Design the fitting that joins a drone's landing leg to the horizontal crossbar between two legs. Both are 24 mm tubes. The leg leans 14.5° from the vertical, its foot outward, and runs on through the joint; the crossbar comes from the inner side and ends 18 mm from the leg's axis. Where the axes meet, the leg has a 3.4 mm hole straight through it, square to the plane of the two tubes. On assembly the leg is pushed through the fitting, with the crossbar already in place. A full landing on one side pulls the crossbar outward with up to 120 N. Mud, fertiliser and a hose are daily company. The yearly need is 12,000.

The leg must slide through and the crossbar must not slip out, so the two bores hold in different ways. The leg's run is a closed ring 44 mm long, bored 24.1 mm, and an M3 cross screw through the leg's hole fixes its height and angle. The branch is slit 1.6 to 2 mm wide, and two M3 screws, 19 mm either side of its axis, squeeze it on to the crossbar. The tube enters 28 mm and stops on a shoulder at 18 mm.

PA6-GF30 doesn't corrode, and moulding gives the 14.5° lean for nothing once the tool is made. Three slides core the bores, which taper with draft, so a drill then brings them to size. Walls are about 3.2 mm round the leg and 2.7 mm round the crossbar. Bosses carry the cross screw's head and nut 34 mm apart, clear of the round body.

The model, in build123d:

```python
"""Crossbar tee."""

import math
from build123d import *

Y = Vector(0, 1, 0)
Z = Vector(0, 0, 1)
SIDES = (1, -1)
CUT = Mode.SUBTRACT
DRAFT = 1
M3_CLEAR = 3.4
CLAMP_SLIT, CLAMP_GRIP = 1.6, 8
LEG_D = 24
LEG_SPLAY = 14.5
FITTING_D = 30
FITTING_BORE = 24.1
TEE_RUN, TEE_BRANCH, TEE_STOP, TEE_CLAMP, TEE_BOSS, CLAMP_EAR = 44, 46, 18, 40, 17, 19


def tan(degrees):
    return math.tan(math.radians(degrees))


def pin(at, way, d, length, draft=0):
    """A round boss or hole that narrows along way by its draft."""
    plane = Plane(Vector(at), z_dir=way)
    return Solid.make_cone(d / 2, d / 2 - length * tan(draft), length, plane) if draft else Solid.make_cylinder(d / 2, length, plane)


def rect(x0, x1, y0, y1):
    return [(x0, y0), (x1, y0), (x1, y1), (x0, y1)]


def inset(outline, by):
    """The outline moved inward, with sharp corners."""
    points = [Vector(*p) for p in outline]
    edges = [(b - a).normalized() for a, b in zip(points, points[1:] + points[:1])]
    turn = math.copysign(1, sum(a.cross(b).Z for a, b in zip(points, points[1:] + points[:1])))
    inward = [Z.cross(e) * turn for e in edges]
    moved = [p + (m + n) * (by / (1 + m.dot(n))) for p, m, n in zip(points, inward[-1:] + inward, inward)]
    return [(p.X, p.Y) for p in moved]


def slab(outline, z0, z1, draft=0, by=0, plane=Plane.XY):
    """The outline, inset by `by`, extruded from z0 to z1 and narrowing by its draft."""
    near, far = ([plane.from_local_coords((x, y, z)) for x, y in inset(outline, by + abs(z - z0) * tan(draft))] for z in (z0, z1))
    walls = [(near[k - 1], near[k], far[k], far[k - 1]) for k in range(len(near))]
    return Solid(Shell([Face(Wire.make_polygon(corners)) for corners in (near, far, *walls)])).fix()


def twin(outline, half, draft=DRAFT, plane=Plane.XY):
    """A slab drafted both ways from the parting plane."""
    return slab(outline, 0, half, draft, plane=plane).fuse(slab(outline, 0, -half, draft, plane=plane))


def turned(profile, axis=Axis.Z, angle=360):
    """A solid of revolution from (radius, place along the axis)."""
    corners = [(r, 0, h) if axis == Axis.Z else (h, r, 0) for r, h in profile]
    return Solid.revolve(Face(Wire.make_polygon(corners)), angle, axis)


def common(a, b):
    return Compound((a & b).solids())


def drilled(floor, way, d, depth):
    """A drilled hole from its floor outward, with the drill's point."""
    return Plane(Vector(floor), z_dir=way) * turned([(0, -d / 2 * tan(31)), (d / 2, 0), (d / 2, depth), (0, depth)])


def on(plane, x=0, y=0, z=0):
    return plane.from_local_coords((x, y, z))


def clamp_ear(plane, side, along):
    """A screw lug beside a slit tube that lies along the plane's z."""
    at = on(plane, side * CLAMP_EAR, 0, along)
    web = [on(plane, side * x, 0, along + z) for x, z in rect(12.5, CLAMP_EAR, -4.4, 4.4)]
    return [twin([(p.X, p.Z) for p in web], CLAMP_GRIP / 2, plane=Plane.XZ), *(pin(at, Y * s, 9.5, CLAMP_GRIP / 2, DRAFT) for s in SIDES)]


def drafted_bore(at, way, depth):
    """A cored bore that leaves stock for the drill."""
    return pin(at, way, FITTING_BORE - 0.1 - 2 * depth * tan(0.55), depth + 5, -0.55)


def branch_plane(rise):
    return Plane((0, 0, 0), x_dir=(-tan(rise), 0, 1), z_dir=(1, 0, tan(rise)))


def run_core(rise, side):
    """One half of a tee's run as cored: its slide draws square to the branch, and the drill takes the rest."""
    way = branch_plane(rise).x_dir * side
    if not rise:
        return drafted_bore((0, 0, 0), way, TEE_RUN / 2)
    return common(pin(-Z * 30, Z, LEG_D - 0.3, 60), pin(Z * side * TEE_RUN / 2 + way * 10, -way, LEG_D - 1, 62, DRAFT))


def tee_blank(rise):
    """A tee whose run lies along z, pinned by a cross screw; its slit branch clamps a tube's end."""
    branch = branch_plane(rise)
    with BuildPart() as part:
        Cylinder(FITTING_D / 2 + 0.3, TEE_RUN, rotation=(0, 0, 180))
        add(pin((0, 0, 0), branch.z_dir, FITTING_D - 0.4, TEE_BRANCH))
        add([*clamp_ear(branch, 1, TEE_CLAMP), *clamp_ear(branch, -1, TEE_CLAMP), *(pin((0, 0, 0), Y * s, 9, TEE_BOSS, DRAFT) for s in SIDES)])
        add([run_core(rise, s) for s in SIDES], mode=CUT)
        add([drafted_bore(on(branch, z=TEE_STOP), branch.z_dir, TEE_BRANCH - TEE_STOP), pin(on(branch, z=TEE_STOP), -branch.z_dir, LEG_D - 3, TEE_STOP - 3, DRAFT)], mode=CUT)
        add(slab(rect(-30, 30, -CLAMP_SLIT / 2, CLAMP_SLIT / 2), 25, 50, -0.5, plane=branch), mode=CUT)
        add([pin(-Y * 20, Y, M3_CLEAR, 40), *(pin(on(branch, s * CLAMP_EAR, 0, TEE_CLAMP) - Y * 6, Y, M3_CLEAR, 12) for s in SIDES)], mode=CUT)
    return part.part


rise = LEG_SPLAY

branch = branch_plane(rise)
with BuildPart() as part:
    add(tee_blank(rise))
    Hole(FITTING_BORE / 2)
    add(drilled(on(branch, z=TEE_STOP), branch.z_dir, FITTING_BORE, 40), mode=CUT)

result = part.part
```
